A tilting medical joint is held by two permanent-magnet brakes, back to back on a flat steel plate. The stack of bought and machined lengths varies from unit to unit, but the air gap between magnet and armature must end up at 0.2 mm. Give us a part that sets it, 500 a year.

It goes between plate and magnet, where 0.5 mm is kept free at nominal size. The magnet is a ring with a 56 mm bore and 110 mm outside. Four M5 screws on radius 35, 90° apart, clamp it to the plate. A shaft turns in the bore, so nothing may stand into it.

Thickness is all that has to vary, so a flat washer is enough: 0.5 mm nominal, with thinner or thicker sheet chosen at assembly after measuring the stack. I laser cut it from stainless 304 shim steel, which needs no coating that would change its thickness.

The inside is 58 mm, 1 mm back from the magnet's bore all round. At the magnet's own 56 mm it would miss the need for a free passage: shim and magnet each have 0.25 mm of play on the screws, so the shim's edge could stand up to 0.5 mm into it. At 58 mm the edge stays at least 0.5 mm clear. The outside is 90 mm. That leaves about 3 mm of metal inside the screw holes and 7 mm outside them, and the magnet is supported all round its clamping circle. The four holes are 5.5 mm, plain clearance for M5. The magnet's screws hold the shim, so it needs no fixing of its own.

CAD program (OpenSCAD, mm):

```openscad
// Side shim.

$fn = 192;

SHIM_T = 0.5;
SIDE_BRAKE = [56, 110, 21.8];
CLEARANCE = 5.5;  // M5
eps = 0.3;

module tube(inner, outer, z0, z1) {
    translate([0, 0, z0])
        difference() {
            cylinder(d = outer, h = z1 - z0);
            translate([0, 0, -eps])
                cylinder(d = inner, h = z1 - z0 + 2 * eps);
        }
}

module side_magnet_screw_holes() {
    for (a = [0 : 90 : 270])
        rotate([0, 0, a])
            translate([35, 0, -eps])
                cylinder(d = CLEARANCE, h = SHIM_T + 2 * eps);
}

difference() {
    tube(SIDE_BRAKE[0] + 2, 90, 0, SHIM_T);  // wider than the magnet's bore, so play on the screws can't bring its edge into the passage
    side_magnet_screw_holes();
}
```
